A camera's tilt servo turns itself against its own nylon horn, and this half-yoke holds that horn still while gripping one side of the pan servo. Datums are the deck, the pan axis and the split plane through that axis. The tilt axis lies 18.5 mm ahead and 41 mm up. On it the horn's outer face is 20.4 mm from the split; the horn is 1.5 mm thick, with end radii of 3.7 and 2.3 mm set 12 mm apart, pointing rearward, a 6.7 mm hub 4.3 mm deep overall, and a 1.1 mm hole at 10.5 mm radius. The servo's gear cover ends 15.7 mm out. The pan servo is 11.7 mm wide, 5.85 mm ahead to 17.25 mm behind, with ears 31.8 mm overall, 16.7 to 18.7 mm up. From the other half come 2 mm tapping screws, 5 mm past the split and 20.9 mm up, and 1.2 x 1.5 mm pegs 15.2 mm up, each 10 mm ahead and 20 mm behind. The tilt servo stalls at 0.12 N m on its 5 V supply, and the joint must bear 0.15 N m; 30,000 a year, for outdoor use.

The tilt torque reaches this piece through the horn's outline. A teardrop recess, 1.5 mm deep with 0.1 mm of play, keys the whole horn; at its far end the wall takes about 0.15 / 0.012 = 12.5 N. A rim raised from the 2 mm arm gives that depth and still leaves 2.9 mm of plastic behind the horn's arm. One small screw from inside holds the horn in, through a 1.7 mm hole. The arm's inner face, 16 mm out, clears the gear cover by 0.3 mm.

The piece is moulded in PA6 and drawn along the tilt axis, so recess, window and servo groove need no side core. Two crush ribs in the seat bite 0.15 mm into the pan servo and take up its tolerance and the nylon's swelling.

The 1.6 mm screw pilots are 6.5 mm deep, which leaves 1.5 mm beyond the screws' tips. Countersunk mouths help screws and pegs to start.

CAD program (build123d, mm):

```python
"""Yoke horn side."""

import math
from build123d import *

DRAFT = 1.0
FINE_DRAFT = 0.6  # on the servo's seat and the yoke's long flanks
LEAD_IN = 0.3
SEAT_PLAY, WIDE_PLAY = 0.1, 0.15  # on each side of a moulded seat; the second is added to the first at the ends of the servo's ears
EDGE_R = 0.4
YOKE_SCREW_L = 12
YOKE_PILOT = 1.6
HORN_SCREW_L = 5
HORN_CLEAR = 1.7
SERVO_L = 23.1
SERVO_W = 11.7
SERVO_MID = (SERVO_L - SERVO_W) / 2  # from the shaft to the middle of the case
EAR_SPAN = 31.8
EAR_Z = 18.0
EAR_T = 2.0
SPLINE_Z = 31.0
HORN_H, HORN_T, HORN_HUB_D, HORN_PLAY = 4.3, 1.5, 6.7, 0.1
HORN_FLOOR = 1.7
HORN_HOLE_0, HORN_HOLE_PITCH = 4.5, 2.0
ARM_HORN_R, ARM_HORN_TIP_R, ARM_HORN_L, ARM_HORN_HOLES = 3.7, 2.3, 12.0, 5
ARM_HORN_RADII = [HORN_HOLE_0 + k * HORN_HOLE_PITCH for k in range(ARM_HORN_HOLES)]
ARM_HORN_SCREW_R = ARM_HORN_RADII[-2]
POCKET_Z = 4.0
PAN_TOP_Z = POCKET_Z + HORN_FLOOR + SPLINE_Z  # the upturned servo's bottom
TRAY_HALF_W, TRAY_L, TRAY_Y, TRAY_Z0, TRAY_Z1, TRAY_R = 9.2, 36.0, 5.0, 13.8, 23.4, 1.5
TRAY_FRONT, TRAY_REAR = TRAY_Y - TRAY_L / 2, TRAY_Y + TRAY_L / 2
LEDGE_Z, SHOULDER = 21.7, 4.4  # the shoulder rises at 45 degrees from the ledge to the arm
ARM_T, ARM_R, KNEE_R, CREASE_R = 2.0, 5.1, 4.0, 1.0
HORN_ARM_X = 18.0
TILT_Y, TILT_Z = -18.5, 41.0
ARM_KNEE, ARM_HEEL_Z = (TILT_Y + 15.0, TILT_Z + 3.8), 24.6
WINDOW, WINDOW_R = [(-6.8, 27.3), (10.2, 27.3), (-2.4, 36.6), (-6.8, 36.6)], 0.9
RIB_T, RIB_H, RIB_PITCH = 1.2, 2.4, 15.0
CLAMP_PITCH = 30.0
CLAMP_Z = 20.9
CLAMP_SEAT_X = 7.0
CRUSH_R, CRUSH_H, CRUSH_BITE, CRUSH_L, CRUSH_PITCH = 0.4, 0.35, 0.15, 4.0, 18.0  # ribs that grip the pan servo when the halves meet
PEG_D, PEG_L, PEG_Z = 1.2, 1.5, 15.2
HORN_FACE_X, HORN_RIM = 20.4, 0.9
ARM_SCREW_X = HORN_ARM_X - ARM_T
UP = (Align.CENTER, Align.CENTER, Align.MIN)


def lean(length, angle=DRAFT):
    """How far a drafted face moves over that length."""
    return length * math.tan(math.radians(angle))


def tangent_point(centre, radius, point, side):
    """Where a line from the point touches the circle; side +1 is anticlockwise from the point."""
    dx, dy = point[0] - centre[0], point[1] - centre[1]
    angle = math.atan2(dy, dx) + side * math.acos(radius / math.hypot(dx, dy))
    return (centre[0] + radius * math.cos(angle), centre[1] + radius * math.sin(angle))


def corners_at(sketch, *points):
    """The sketch's corners nearest to these points."""
    return [sketch.vertices().sort_by_distance((*p, 0))[0] for p in points]


def teardrop(grow=0.0):
    """The arm horn's outline, pointing along +X, grown all round."""
    big, small = ARM_HORN_R + grow, ARM_HORN_TIP_R + grow
    s = (big - small) / ARM_HORN_L
    c = math.sqrt(1 - s * s)
    tip_x = ARM_HORN_L + small * s
    with BuildSketch() as outline:
        with BuildLine():
            ThreePointArc((big * s, big * c), (-big, 0), (big * s, -big * c))
            Line((big * s, -big * c), (tip_x, -small * c))
            ThreePointArc((tip_x, -small * c), (ARM_HORN_L + small, 0), (tip_x, small * c))
            Line((tip_x, small * c), (big * s, big * c))
        make_face()
    return outline.sketch


def yoke_inside(arm_x):
    """The inner face of a yoke half in section (x, z): tray top, shoulder, foot of the arm."""
    foot_x, foot_z = arm_x - ARM_T, LEDGE_Z + SHOULDER + ARM_T * math.tan(math.radians(22.5))
    top = TRAY_Z1 + lean(TRAY_HALF_W)
    return [(0, TRAY_Z1), (foot_x - (foot_z - top), top), (foot_x, foot_z)]


def servo_seat():
    """The room in a yoke half for the 23.1 x 11.7 micro servo, with the groove for its ears."""
    depth, height, middle = SERVO_W / 2 + CRUSH_H - CRUSH_BITE, TRAY_Z1 - TRAY_Z0 + 2, (TRAY_Z0 + TRAY_Z1) / 2
    opening = 2 * (SEAT_PLAY + lean(depth, FINE_DRAFT))
    with BuildPart() as seat:
        with BuildSketch(Plane.YZ) as mouth:
            with Locations((SERVO_MID, middle)):
                Rectangle(SERVO_L + opening, height)
            with Locations((SERVO_MID, PAN_TOP_Z - EAR_Z - EAR_T / 2)):
                Rectangle(EAR_SPAN + 2 * WIDE_PLAY + opening, EAR_T + opening)
        extrude(amount=depth, taper=FINE_DRAFT)
        with BuildSketch(Plane.YZ):  # lead-in
            add(mouth.sketch_local)
            offset(amount=LEAD_IN, kind=Kind.INTERSECTION)
        extrude(amount=2 * LEAD_IN, taper=45)

        # two crush ribs on the servo's flank, level with the screws, take up the scatter of its width and the nylon's swelling
        with Locations((depth - CRUSH_H + CRUSH_R, SERVO_MID, CLAMP_Z)):
            with GridLocations(0, CRUSH_PITCH, 1, 2):
                Cylinder(CRUSH_R, CRUSH_L, mode=Mode.SUBTRACT)
    return seat.part


def yoke_half(arm_x):
    """Half a tray with its shoulder and arm: all that the two halves share."""
    ledge_x, sky, seat = arm_x - SHOULDER, TILT_Z + 2 * ARM_R, servo_seat()
    crown, chin = tangent_point((TILT_Y, TILT_Z), ARM_R, ARM_KNEE, 1), (TILT_Y, TILT_Z - ARM_R)
    neck, toe, heel = (TRAY_FRONT, TILT_Z - ARM_R), (TRAY_FRONT, TRAY_Z0), (TRAY_REAR, TRAY_Z0)
    armpit, inside = (TRAY_HALF_W, LEDGE_Z - lean(ledge_x - TRAY_HALF_W)), yoke_inside(arm_x)
    with BuildPart() as half:
        # side outline, cut down to the section
        with BuildSketch(Plane.YZ) as outline:
            with BuildLine():
                Polyline(chin, neck, toe, heel, (TRAY_REAR, ARM_HEEL_Z), ARM_KNEE, crown)
                ThreePointArc(crown, (TILT_Y - ARM_R, TILT_Z), chin)
            make_face()
            fillet(corners_at(outline, neck, toe, heel), TRAY_R)
            fillet(corners_at(outline, ARM_KNEE), KNEE_R)
        extrude(amount=arm_x + 1, taper=FINE_DRAFT)
        with BuildSketch(Plane.XZ) as section:
            Polygon((0, 0), (TRAY_HALF_W, 0), armpit, (ledge_x, LEDGE_Z), (arm_x, LEDGE_Z + SHOULDER), (arm_x, sky),
                    (arm_x - ARM_T, sky), *reversed(inside), align=None)
            fillet(corners_at(section, *inside[1:]), CREASE_R)
        extrude(amount=TRAY_L, both=True, mode=Mode.INTERSECT)
        tray_side = half.edges().filter_by_position(Axis.X, TRAY_HALF_W, TRAY_HALF_W)
        fillet(tray_side.filter_by_position(Axis.Z, 0, LEDGE_Z - 1), EDGE_R)

        with BuildSketch(Plane.YZ.offset(arm_x)) as window:
            Polygon(*WINDOW, align=None)
            fillet(window.vertices(), WINDOW_R)
        extrude(amount=-ARM_T - 0.2, mode=Mode.SUBTRACT)
        fillet(half.faces().sort_by(Axis.X)[-1].inner_wires()[0].edges(), EDGE_R)

        # two ribs under the ledge
        for y in (TRAY_Y - RIB_PITCH / 2, TRAY_Y + RIB_PITCH / 2):
            with BuildSketch(Plane.XZ.offset(-y)):
                Polygon((TRAY_HALF_W, LEDGE_Z - RIB_H), (TRAY_HALF_W + RIB_H, LEDGE_Z + 0.2), (TRAY_HALF_W, LEDGE_Z + 0.2), align=None)
            extrude(amount=RIB_T / 2, both=True)

        add(seat, mode=Mode.SUBTRACT)
    return half.part


def tray_ends(z):
    """The places (y, z) of a pair of screws or pegs."""
    return [(TRAY_Y - CLAMP_PITCH / 2, z), (TRAY_Y + CLAMP_PITCH / 2, z)]


on_axis = Plane((0, TILT_Y, TILT_Z), x_dir=(0, 1, 0), z_dir=(1, 0, 0))
half, rim, recess = yoke_half(HORN_ARM_X), teardrop(HORN_PLAY + HORN_RIM), teardrop(HORN_PLAY)
with BuildPart() as yoke:
    add(half)

    # raised rim, and the recess that keys the servo's single-arm horn
    with BuildSketch(on_axis.offset(HORN_ARM_X)):
        add(rim)
    extrude(amount=HORN_FACE_X - HORN_ARM_X)
    fillet(yoke.faces().sort_by(Axis.X)[-1].edges(), EDGE_R)
    with BuildSketch(on_axis.offset(HORN_FACE_X)):
        add(recess)
    extrude(amount=-HORN_T, mode=Mode.SUBTRACT)
    chamfer(yoke.faces().sort_by(Axis.X)[-1].inner_wires()[0].edges(), LEAD_IN)
    with BuildSketch(on_axis.offset(HORN_FACE_X - HORN_T)):
        Circle(HORN_HUB_D / 2 + HORN_PLAY)
    extrude(amount=-HORN_H, mode=Mode.SUBTRACT)

    # hole for the horn's screw
    with Locations(Plane((ARM_SCREW_X, TILT_Y + ARM_HORN_SCREW_R, TILT_Z), z_dir=(1, 0, 0))):
        Cylinder(HORN_CLEAR / 2, HORN_SCREW_L, align=UP, mode=Mode.SUBTRACT)

    # pilot holes for the clamp screws, and holes for the pegs, each with its lead-in
    for z, radius, depth in ((CLAMP_Z, YOKE_PILOT / 2, YOKE_SCREW_L - CLAMP_SEAT_X + 1.5), (PEG_Z, PEG_D / 2 + SEAT_PLAY, PEG_L + 0.5)):
        with Locations(*[Plane((0, *place), z_dir=(-1, 0, 0)) for place in tray_ends(z)]):
            CounterSinkHole(radius, radius + LEAD_IN, depth, 90)

result = yoke.part
```
